A screwed sleeve locks each folding arm of a drone, and vibration must not turn it. This lever blocks it until a thumb lifts the lever.

Datum is the lever's pivot, a 3 mm pin across the arm, 33 mm above the arm's axis, between ears 10.3 mm apart. Towards the body, the sleeve's end lies 63 mm away. It is 55 mm across there, with notches 5 mm wide and 3.5 mm deep, and runs on a 44 mm cylinder. Released, the sleeve slides 33 mm outward, and its 60 mm body passes below the lever's end. Away from the body lies the arm tube, 40 mm across, from 1 mm past the pivot. A spring 7 mm across pushes up with 15 N, 20 mm out on that side, and gains 5 N for each millimetre it is pressed further. The bracket's floor is 9 mm below the pivot.

It works outdoors with gloved hands. Quantity: 360 a year.

The side view holds nearly all the shape, so the lever is milled from 10 mm wide 7075 bar, and only the tooth is then narrowed.

The tooth is 4.6 mm wide for the 5 mm notch and reaches 2.3 mm into it. At rest it sits on the 44 mm cylinder, 11 mm below the pivot, so the spring presses on solid metal and not on the sleeve.

The tail is 72 mm long. The thumb then needs 15 × 20 / 72 = 4.2 N to start the lift. At 8° the spring is pressed 20 × sin 8° = 2.8 mm further and pushes with 15 + 2.8 × 5 = 29 N, so the thumb needs 29 × 20 / 72 = 8.1 N, which a glove manages easily. At 8° of lift the tail meets the arm tube, which is the stop. The tooth has then risen just above the 60 mm body and the sleeve slides under it.

Around the 3.1 mm pivot hole the lever thickens to 9 mm. A 7.5 mm pocket in the underside, 3 mm deep, keeps the spring in place.

The part in CadQuery (millimetres):

```python
"""Catch lever. The tooth lies in a notch of the sleeve; a thumb on the tail lifts it."""

import cadquery as cq

RING_X = 318
RING_L = 22
PLUG_D = 44
SLEEVE_FROM = RING_X + RING_L + 1
SLEEVE_L = 57
NOTCH_W = 5
NOTCH_L = 3.5
CATCH_X = 461
CATCH_Z = 33
CATCH_W = 10
CATCH_PIN = 3
CATCH_NOSE, CATCH_TAIL, TOOTH_W, TOOTH_L = SLEEVE_FROM + SLEEVE_L - NOTCH_L + 1.2 - CATCH_X, 72, NOTCH_W - 0.4, 5
SPRING_ARM = 20
SPRING_D = 7

rest = PLUG_D / 2 - CATCH_Z

lever = (
    cq.Workplane("XZ")
    .polyline([
        (CATCH_NOSE, rest),
        (CATCH_NOSE + TOOTH_L, rest),
        (CATCH_NOSE + 12, -3),
        (-8, -3),
        (0, -4.5),
        (8, -3),
        (CATCH_TAIL, -3),
        (CATCH_TAIL, 1),
        (40, 3),
        (0, 4.5),
        (CATCH_NOSE + 6, 2),
        (CATCH_NOSE, -3),
    ])
    .close()
    .extrude(CATCH_W / 2, both=True)
    .edges("|Y")
    .edges(cq.selectors.BoxSelector((CATCH_NOSE + 10, -1, -5), (10, 1, -2)))
    .fillet(4.5)
)

pin_hole = cq.Workplane("XZ").circle(CATCH_PIN / 2 + 0.05).extrude(CATCH_W, both=True)

tooth_sides = (
    cq.Workplane("XY", origin=(CATCH_NOSE + TOOTH_L / 2, 0, rest))
    .pushPoints([(0, side * (TOOTH_W + CATCH_W) / 2) for side in (1, -1)])
    .rect(TOOTH_L, CATCH_W)
    .extrude(CATCH_W - rest)
)

spring_seat = cq.Workplane("XY", origin=(SPRING_ARM, 0, 0)).circle((SPRING_D + 0.5) / 2).extrude(-5)

result = lever.cut(pin_hole).cut(tooth_sides).cut(spring_seat)
```
